A slurry pump stands upright behind the hood of a crawler's head, and needs a deck to stand on; 60 a year. Datum: the pump's axis, x to the right, y to the rear. The hood's flat back is at y = -204, and the deck is welded to it. Below, a suction box 190 wide runs from the hood to y = 88 and is welded on too. Slurry rises through a 120 mm eye on the axis. The hood's inlet window, 176 wide and centred on the axis, ends 2 below the deck's underside. The casing's wear plate lies on the deck, and its edge comes to y = -201 at x = 40.

Eight M10 screws hold the casing, at (138.6, 80), (64.3, 144.3), (-29.6, 152.2), (-110.8, 107), (-121.2, -84.9), (153, -61.8), (-26.7, -178.5) and (116.7, -146.7). They reach 10.4 below the deck's top. Pressure of 2.5 bar in the casing lifts it with 13.5 kN. The pump weighs about 50 kg and tilts 27 degrees back and 12 forward.

Thread length sets the thickness. Each screw holds 13.5 / 8 = 1.7 kN, and 10 mm of S355 gives M10 a full diameter of thread, with the screw's tip just through. No nuts are needed, which matters because the suction box closes off part of the underside.

The deck is one laser-cut plate. A straight front edge, 215 long, meets the hood for its weld. From there the outline follows the ring of screws with rounded corners, and overhangs the suction box on both sides, so the box is welded from below. The 120 mm hole continues the pump's eye without a step.

A square front edge lacks room for a plain fillet weld all along. Below, the window leaves only 2 mm of hood to weld to; on top, the wear plate comes within 3 mm of the hood and would sit on the bead. So the front edge has a 6 mm bevel on top from x = 15 to x = 65, ground after cutting, and the weld there is dressed flush with the deck. On the rest of the edge a 5 mm fillet on top clears the wear plate by 3 mm.

The eight holes are drilled and tapped after welding, since the heat would shift them. The plate's edges get a 0.4 chamfer, because hands reach them.

The part in CadQuery (millimetres):

```python
"""Pump deck."""

import math
import cadquery as cq


def polar(radius, angle):
    return radius * math.cos(math.radians(angle)), radius * math.sin(math.radians(angle))


AUGER_Y = -565
HOOD_REAR = 120
PUMP_Y = -241
DECK_T = 10
BEVEL_FROM, BEVEL_TO, BEVEL = 15, 65, 6  # here the wear plate comes close to the hood, and the weld is dressed flush
SUCTION_FRONT = AUGER_Y + HOOD_REAR - PUMP_Y
OUTLET = (40, -140)
EARS = [((0, 0), r, a) for r, a in ((160, 30), (158, 66), (155, 101), (154, 136), (148, 215), (165, 338))] + [(OUTLET, 77, a) for a in (210, 355)]
VOLUTE_EARS = [(x + u, y + v) for (x, y), r, a in EARS for u, v in [polar(r, a)]]
EYE_D = 120
DECK_HOLES = 10  # M10, tapped right through


def plate(points, thickness):
    """A plate with corners at (x, y) or (x, y, corner radius)."""
    body = cq.Workplane("XY").polyline([p[:2] for p in points]).close().extrude(thickness)
    for p in points:
        if len(p) > 2:
            corner = cq.selectors.NearestToPointSelector((p[0], p[1], thickness / 2))
            body = body.edges("|Z").edges(corner).fillet(p[2])
    return body


deck = plate([(-100, SUCTION_FRONT), (115, SUCTION_FRONT), (174, -70, 40), (155, 95, 30), (76, 164, 40), (-38, 172, 40), (-129, 118, 24), (-138, -110, 40)], DECK_T)

bevel = (
    cq.Workplane("YZ")
    .workplane(offset=BEVEL_FROM)
    .polyline([(SUCTION_FRONT, DECK_T - BEVEL), (SUCTION_FRONT + BEVEL, DECK_T), (SUCTION_FRONT, DECK_T)])
    .close()
    .extrude(BEVEL_TO - BEVEL_FROM)
)

result = (
    deck.cut(bevel)
    .faces(">Z")
    .workplane(origin=(0, 0, DECK_T))
    .hole(EYE_D)
    .pushPoints(VOLUTE_EARS)
    .hole(DECK_HOLES)
)
```
